Two hands turn a chuck key by this bar, which passes through a 10 mm cross hole in a 20 mm round shank and must not slide or fall out. The key has to pass 80 N m to the chuck, at worst with a pipe on one side so that one arm carries it all. It lives among oil and chips, and 4,000 are needed a year.

The bar has to be pushed through the shank for half its length and yet end up tight. So only a 16 mm band in the middle is ground to 10.03 mm, which gives 0.03 mm of interference. The arms are 9.9 mm and slip through the hole. The band lies inside the 20 mm shank, 2 mm in from each side.

If one arm takes all 80 N m, it bends to no more than 80,000 / 95 mm³ = 840 MPa. Soft bar would stay bent. 42CrMo4 hardened and tempered to 42 HRC yields at roughly 1,200 MPa.

The length of 170 mm leaves 75 mm of arm on each side, about a hand's width. The bar is cut from stock and chamfered 1 mm at both ends, which leads it into the hole and spares the palms. It is then hardened, ground and blackened.

CAD program (CadQuery, mm):

```python
"""Crossbar."""

import cadquery as cq

PRESS = 0.03
BAR_D = 10
BAR_L = 170
BAR_CHAMFER = 1
ARM_D, BAND_L = 9.9, 16  # the arms slip through the shank, and only the band between them is tight

band = cq.Workplane("XY").cylinder(BAND_L, (BAR_D + PRESS) / 2)

bar = (
    cq.Workplane("XY")
    .cylinder(BAR_L, ARM_D / 2)
    .faces("<Z or >Z")
    .edges()
    .chamfer(BAR_CHAMFER)
    .union(band)
)

result = bar
```
